- Closes the encoder at the rear of a servo motor and carries its cable receptacle, facing up.
- Datum: the rear bracket's face, distances to the rear, heights from the shaft's axis.
- Bracket: round pilot 71.6 mm across, 3 mm high; four M4 threads on a 104 mm circle on the diagonals. Screw heads with 9 mm seals stand on a 103 mm circle, 15° from the upper diagonals and at the bottom.
- A rubber gasket 1 mm thick lies under the rim and must be squeezed to 0.8 mm. It has four locating tabs on the diagonals, 3.2 mm wide, reaching to 43 mm radius.
- Inside: encoder 68.5 mm across, to 19.4 mm; wire loop to 32 mm.
- Receptacle: axis at 20 mm, flange 38.1 mm square, rear barrel 28.6 mm, four M3 screws on a 29.4 mm square.
- Room: 59 mm to the rear; receptacle top, 21.2 mm over its seat, at most 125 mm up.
- Coolant spray, IP65.
- 20,000 a year.

A round cup with a turret on top follows what is inside, and one A380 die casting makes both. A single slide cores the receptacle's opening; only the turret's top is then milled, drilled and tapped, and the cover is painted.

The mouth is 72 mm inside, to centre on the pilot, and 78.4 mm outside. The end wall is 3 mm, and its inner face is 36.5 mm from the bracket, which clears the wire loop by 4.5 mm. The turret's roof is 5 mm thick, to give the M3 screws thread. Their holes run through it into the encoder's room, so the screws are set in thread locker, which also seals them; a gasket seals the receptacle's flange.

I don't want screw torque to set the gasket's squeeze. Four ears, 12 mm wide, therefore stand on cast feet 0.8 mm high, outside an 80 mm circle. Notches in the feet take the gasket's tabs. At that width the ears pass the neighbouring screw seals with almost 3 mm to spare.

The part in build123d (millimetres):

```python
"""Encoder cover.

z runs to the rear from the cover's mouth, which lies 0.8 behind the bracket's face; y is up from the shaft's axis.
Z_REAR, Z_SIGNAL, Z_END and Z_COVER are stations from the motor's mounting face, negative to the rear.
"""

import math
from functools import cache
from build123d import *

Z_REAR = -130.5
Z_SIGNAL = -150.5  # axis of the encoder receptacle
Z_END = -170
STOCK = 0.5  # on cast faces that are machined
DRAFT = 1  # degrees, outside
CORE_DRAFT = 3  # degrees, inside
CLEARANCE = {3: 3.4, 4: 4.5, 5: 5.5}
COVER_D, COVER_BORE, COVER_END_T, COVER_EDGE_R = 78.4, 72, 3, 1.2
TURRET_W, TURRET_BORE, TURRET_TOP, TURRET_ROOF = 40, 34.8, 59.5, 5
COVER_CORE_DRAFT = 1.7
EAR_PCD, EAR_TIP_D, EAR_W, EAR_T, EAR_M = 104, 122, 12, 5.5, 4
FOOT_D = 80  # outside this circle the ears stand on the bracket, and set the gasket's squeeze
GASKET_WEB, GASKET_TAB, TAB_TIP_D, TAB_PLAY = 3, 3.2, 86, 0.5  # nitrile of 50 Shore A; a tab lies in a notch of each foot
GASKET_GAP = 0.8
SIGNAL = dict(flange=38.1, t=2.2, holes=29.4, thread=31.75, barrel=28.6, pin=1.6, pin_h=15.5, rings=((6, 4.4), (11, 9.2)))
SHELL_M = 3
BARREL_PLAY = 1.2
Z_COVER = Z_REAR - GASKET_GAP
UP = (Align.CENTER, Align.CENTER, Align.MIN)
DOWN = (Align.CENTER, Align.CENTER, Align.MAX)
OUTWARD = (Align.MIN, Align.CENTER)


def polar(radius, angle):
    return radius * math.cos(math.radians(angle)), radius * math.sin(math.radians(angle))


def circle_of(pcd, count, start):
    return [polar(pcd / 2, start + 360 * k / count) for k in range(count)]


def square_of(side):
    return [(a * side / 2, b * side / 2) for a, b in ((1, 1), (-1, 1), (-1, -1), (1, -1))]


def slope(angle):
    return math.tan(math.radians(angle))


def keyhole(diameter, width, top, z=0.0):
    """The cover's outline: a cup with a turret on it."""
    with BuildSketch(Plane.XY.offset(z)) as outline:
        Circle(diameter / 2)
        Rectangle(width, top, align=(Align.CENTER, Align.MIN))
        fillet([v for v in outline.vertices() if v.Y > 1], 1.5)
    return outline.sketch


def ears():
    root = COVER_BORE / 2 - EAR_W / 2
    with BuildSketch() as outline, PolarLocations(root, 4, 45):
        RectangleRounded(EAR_TIP_D / 2 - root, EAR_W, 3, align=OUTWARD)
    return outline.sketch


def gasket_tabs(play):
    root = (COVER_D - GASKET_WEB) / 2
    with BuildSketch() as outline, PolarLocations(root, 4, 45):
        RectangleRounded(TAB_TIP_D / 2 + play - root, GASKET_TAB + 2 * play, 0.8 + play, align=OUTWARD)
    return outline.sketch


COVER_L = Z_COVER - Z_END


@cache
def cover_room():
    depth = COVER_L - COVER_END_T
    lean = depth * slope(COVER_CORE_DRAFT)
    with BuildPart() as room:
        loft([keyhole(COVER_BORE, TURRET_BORE, TURRET_TOP - TURRET_ROOF), keyhole(COVER_BORE - 2 * lean, TURRET_BORE - 2 * lean, TURRET_TOP - TURRET_ROOF - lean, depth)], ruled=True)
        fillet(room.faces().sort_by(Axis.Z)[-1].edges(), 1)
    return room.part


def turret_core(length):
    """The side core that casts the receptacle's opening."""
    root = (SIGNAL["barrel"] + BARREL_PLAY) / 2 - 2 * STOCK
    with BuildPart() as core, Locations(Location((0, TURRET_TOP - TURRET_ROOF - 3, Z_COVER - Z_SIGNAL), (-90, 0, 0))):
        Cone(root, root + length * slope(CORE_DRAFT), length, align=UP)
    return core.part


@cache
def cover_casting():
    """Its mouth lies on z = 0, where the die is parted."""
    lean = COVER_L * slope(DRAFT)
    top = TURRET_TOP + STOCK + lean
    with BuildPart() as casting:
        loft([keyhole(COVER_D, TURRET_W, top), keyhole(COVER_D - 2 * lean, TURRET_W - 2 * lean, top - lean, COVER_L)], ruled=True)
        fillet(casting.faces().sort_by(Axis.Z)[-1].edges(), COVER_EDGE_R)
        extrude(ears(), amount=EAR_T, taper=2 * DRAFT)
        with BuildSketch():  # the feet
            add(ears())
            Circle(FOOT_D / 2, mode=Mode.SUBTRACT)
            add(gasket_tabs(TAB_PLAY), mode=Mode.SUBTRACT)
        extrude(amount=-GASKET_GAP, taper=CORE_DRAFT)
        add([cover_room(), turret_core(3 * TURRET_ROOF)], mode=Mode.SUBTRACT)
        with Locations(Plane.XY.offset(EAR_T)), Locations(circle_of(EAR_PCD, 4, 45)):
            Cone(CLEARANCE[EAR_M] / 2 + 0.4, CLEARANCE[EAR_M] / 2, EAR_T + GASKET_GAP, align=DOWN, mode=Mode.SUBTRACT)
    return casting.part


with BuildPart() as cover:
    add(cover_casting())
    split(bisect_by=Plane.XZ.offset(-TURRET_TOP), keep=Keep.TOP)  # the receptacle's seat
    with BuildSketch(Plane.XZ.offset(-TURRET_TOP)):
        with Locations((0, Z_COVER - Z_SIGNAL)):
            Circle((SIGNAL["barrel"] + BARREL_PLAY) / 2)
            with Locations(square_of(SIGNAL["holes"])):
                Circle(SHELL_M / 2)
    extrude(amount=TURRET_ROOF + 3, mode=Mode.SUBTRACT)

result = cover.part
```
